- Holds a small servo motor in a robot's forearm and lets its toothed belt be tightened.
- Datum: the motor's axis, on the forearm's seat; x runs along the belt.
- Seat: a milled pad of 106 × 84 mm round an opening of Ø82, with four M5 threads at x ±42, y ±33.
- Motor: it hangs in the opening with its flange level with the seat. The flange is 60 mm square, its corners rounded to Ø78.5, and 7 thick, with a Ø50 pilot and four 5.5 mm holes on Ø70, at 45°. Its screws come from the motor's side.
- The belt pulls with up to 300 N along x, 24 mm out from the seat.
- The motor must shift at least 1 mm either way along x.
- Under a sealed cover, dry. 200 a year.

The motor's flange is smaller than the opening, so a plate has to bridge it. S235, 6 mm thick, takes M5 threads directly. The motor's screws enter them from behind, and no nuts are needed under the cover.

The 100 × 80 mm outline stays within the pad's, and the plate rests on it at both ends. Only the middle of each long side stands over the opening, by up to 1 mm along 18 mm, which takes nothing from the hold at the corners. The blank is laser-cut with its slots and a 46 mm hole, which is then milled to 50.04 for the motor's pilot. That bore and not the screws sets the shaft's position, so it is the one precise feature. Its 0.5 mm lead-in is on the face that lies on the seat, because the pilot enters there; on the other face it would guide nothing. The plate is otherwise alike on both faces, so it must be fitted with the lead-in toward the motor.

The four fixing holes are slots, 8 × 5.5 mm, lying along the belt. An M5 screw can shift (8 − 5) / 2 = 1.5 mm each way from the slot's middle. Friction holds the setting: four screws at about 5 kN and a coefficient of 0.15 resist 3 kN, ten times the belt's pull. Blackening protects the plate without adding thickness to the fit.

The part in CadQuery (millimetres):

```python
"""J5 motor plate."""

import cadquery as cq

CLEAR = {5: 5.5}
LEAD_IN = 0.5
PLAY = 0.04  # added to the bore's diameter, for the motor's pilot


def corners(u, v):
    return [(u, v), (-u, v), (-u, -v), (u, -v)]


SMALL = dict(pilot=50, pcd=70, screw=5)
J5_PLATE_BOLTS = corners(42, 33)
MOTOR_PLATE = 6
J5_PLATE = ((100, 80), J5_PLATE_BOLTS)


def motor_plate_blank(size, bolts):
    """The slots tension the belt."""
    return (
        cq.Workplane("XY")
        .box(*size, MOTOR_PLATE, centered=(True, True, False))
        .edges("|Z")
        .fillet(6)
        .faces(">Z")
        .workplane()
        .pushPoints(bolts)
        .slot2D(8, CLEAR[5])
        .cutThruAll()
    )


plate = J5_PLATE

result = (
    motor_plate_blank(*plate)
    .faces(">Z")
    .workplane(origin=(0, 0, MOTOR_PLATE))
    .hole(SMALL["pilot"] + PLAY)
    # from the seat's side, where the pilot enters
    .faces("<Z")
    .edges("%CIRCLE")
    .edges(cq.selectors.RadiusNthSelector(-1))
    .chamfer(LEAD_IN)
    .faces(">Z")
    .workplane(origin=(0, 0, MOTOR_PLATE))
    .polarArray(SMALL["pcd"] / 2, 45, 360, 4)
    .hole(SMALL["screw"])
)
```
